A circuit breaker clamps each wire by drawing it up against a fixed copper strap. Design the moving part that lifts the wire when the fitter turns the screw.

- Strap: 6 mm wide, 1.2 mm thick. Heights below are from its underside.
- Screw: M5 x 0.8, upright on the pocket's centre. It stays at one height, with its tip on top of the strap, and must drive this part up and down. Its thread ends 10.3 mm up, at a plain neck 4.1 mm thick and 0.9 mm long under the head.
- Wire: enters below the strap, along it. Up to 25 mm² stranded, about 6.4 mm across, or a comb busbar pin of 4 x 1.5 mm. It must also close on thin wires.
- Pocket in the plastic case: 10.3 mm across the wire, 9.3 mm along it, from 8.4 mm below to 11.1 mm above. The part must not turn with the screw.
- Tightening torque: 2 N m, which gives about 2 / (0.2 × 0.005) = 2,000 N of clamp force.
- Indoor use, -5 to +40 °C.
- 4,000,000 a year, at low cost.

A closed frame round strap and wire keeps the pull in line with the screw. It is folded from one steel strip, 9 mm long along the wire and 1.2 mm thick.

Inside it is 7.6 mm wide and 8.5 mm high. With the strap in place and the frame at the bottom, 7.2 mm is left for the wire, so a 6.4 mm conductor goes in with 0.8 mm to spare. Outside it is 10 mm wide, 0.15 mm from the pocket on each side, so the pocket stops it turning.

The strip's two ends overlap to make a double top. One thickness would hold only 1.2 / 0.8 = 1.5 turns of thread; two hold three. Closed right up, for the thinnest wires, the frame's top stands 0.7 mm past the end of the screw's thread, and (2.4 - 0.7) / 0.8 = 2.1 turns hold. The hole is drilled and tapped after folding, so the thread runs on from one layer to the other and the screw ties them together. Each layer hangs from its own side wall.

The steel is soft enough to fold, then case-hardened for the thread and zinc-plated against rust. Whether the thread, top and floor stand 2,000 N without spreading is to be tested.

The part in build123d (millimetres):

```python
"""Cage. Folded with a double top, which is tapped M5 and case-hardened: up to three turns carry the 2 N m.

Y is up and Z runs along the wire. The origin is on the screw's axis at the frame's underside,
8.4 below the strap's underside when the frame is at the bottom.
"""

from build123d import *

CAGE_T = 1.2
CAGE_R = 0.8
CAGE_L = 9
CAGE = [(-3.3, 10.3), (4.4, 10.3), (4.4, 0.6), (-4.4, 0.6), (-4.4, 11.6), (4.2, 11.6)]
SCREW_D = 5


def strip(line, t, width, r):
    """A strip bent along a centre line, with inner radius r."""
    with BuildPart() as bent:
        with BuildLine() as path:
            FilletPolyline(*line, radius=r + t / 2)
        with BuildSketch(Plane(path.wire() @ 0, x_dir=(0, 0, 1), z_dir=path.wire() % 0)):
            Rectangle(width, t)
        sweep(path=path.wire())
    return bent.part


with BuildPart() as cage:
    add(strip(CAGE, CAGE_T, CAGE_L, CAGE_R))
    with Locations(Plane.XZ.offset(-CAGE[-1][1])):
        Cylinder(SCREW_D / 2, 4 * CAGE_T, mode=Mode.SUBTRACT)

result = cage.part
```
